Below a load cell in our seat press hangs the stem that carries the pad. Two guide rods beside the cell must take the tilting, so that the cell feels only straight push. You're designing the piece that joins all four.

The datum is the cell's axis; x is across, y is to the rear.
- Cell, above: foot 51 mm in x by 25 mm in y, with a central M12 thread 17 mm deep.
- Rods, above: 20 mm in diameter at x ±103, with M8 threads in their ends.
- Stem, below: 50 mm in diameter and central, with M6 threads 17 mm deep at y ±18.
- Two M6 socket screws higher up, at x ±46, y 14, must be reached from below with this piece in place.

The push is 750 N in the test and 2.3 kN at the limit, sometimes off centre. 180 a year.

Everything lies on two flat faces, so it is a bar milled from 6061 plate, 250 × 70 × 20 mm. Both rod seats are bored in one set-up, because their spacing decides whether the rods run freely. They are 20.1 mm in diameter and 3 mm deep, with M8 screws from below.

Cell and stem sit on one axis, so the push goes straight through the metal. The cell's M12 screw comes from below and carries only hanging weight; its head is sunk, with 5 mm of bar left above it. The stem then covers that head, centred in a recess 50.1 mm wide and 2 mm deep.

The stem's two M6 screws come from above. Their 11 mm counterbores start 12.5 mm from the axis, just where the cell's foot ends, so a key can pass beside the cell. Two plain 13 mm holes at x ±46, y 14 let a driver through to the screws above.

The model, in FreeCAD:

```python
"""Pad bar."""

import FreeCAD as App
import Part
from FreeCAD import Vector

Z = Vector(0, 0, 1)
BOTH = (-1, 1)
LEAD_IN = 0.5


def grid(dx, dy, z=0, y=0):
    """The corners of a rectangle of dx by dy; two points if one side is 0."""
    return sorted({(i * dx / 2 + 0, y + j * dy / 2, z) for i in BOTH for j in BOTH})


ROD_SEAT = 3
PAD_BAR = (250, 70, 20)
PAD_ROD_D = 20
PAD_ROD_SPACING = 206
STEM_SCREWS, STEM_PILOT, DRIVER_HOLE = 36, 2, 13
STEM_D = 50
CHEEK, CHEEK_Y, CHEEK_SCREWS = (70, 100, 12), 37, 46
MOUNT_W = 80


def slab(w, h, zs, radius):
    """A plate with round corners between two heights."""
    box = Part.makeBox(w, h, max(zs) - min(zs), Vector(-w / 2, -h / 2, min(zs)))
    corners = [e for e in box.Edges if e.BoundBox.XLength < 0.01 and e.BoundBox.YLength < 0.01]
    return box.makeFillet(radius, corners)


def drill(piece, sets):
    """Cuts sets of holes into the piece."""
    for kind, d, depth, mouths, way in sets:
        r = d / 2
        for mouth in mouths:
            piece = piece.cut(Part.makeCylinder(r, depth, Vector(*mouth), way))
            if kind == "seat":
                piece = piece.cut(Part.makeCone(r + LEAD_IN, r, LEAD_IN, Vector(*mouth), way))
    return piece


ORIGIN = [(0, 0, 0)]
CHEEK_X = (MOUNT_W + CHEEK[2]) / 2
CHEEK_FEET, PAD_RODS = grid(2 * CHEEK_X, CHEEK_SCREWS, y=CHEEK_Y), grid(PAD_ROD_SPACING, 0)
SUNK = {6: (11, 7), 8: (15, 9), 10: (18, 11), 12: (20, 13)}  # counterbores for ISO 4762 heads
CLEAR = {6: 6.6, 8: 9, 10: 11, 12: 13.5}


def lowered(points, by):
    return [(x, y, z - by) for x, y, z in points]


def sunk(d, t, points, from_below=False):
    """Screw holes through a plate whose top is z = 0, with their counterbores."""
    return [("clear", CLEAR[d], t, points, -Z),
            ("counterbore", *SUNK[d], lowered(points, t * from_below), Z if from_below else -Z)]


PAD_BAR_HOLES = [
    *sunk(8, PAD_BAR[2], PAD_RODS, True),
    ("seat", PAD_ROD_D + 0.1, ROD_SEAT, PAD_RODS, -Z),
    ("clear", CLEAR[12], PAD_BAR[2], ORIGIN, -Z),
    ("counterbore", SUNK[12][0], SUNK[12][1] + STEM_PILOT, lowered(ORIGIN, PAD_BAR[2]), Z),
    *sunk(6, PAD_BAR[2], grid(0, STEM_SCREWS)),
    ("counterbore", STEM_D + 0.1, STEM_PILOT, lowered(ORIGIN, PAD_BAR[2]), Z),
    ("clear", DRIVER_HOLE, PAD_BAR[2], CHEEK_FEET[::2], -Z),  # the driver passes these to the two M6 screws higher up
]


def plate(w, h, t, holes, radius=5):
    return drill(slab(w, h, (-t, 0), radius), holes)


result = plate(*PAD_BAR, PAD_BAR_HOLES)
Part.show(result)
```
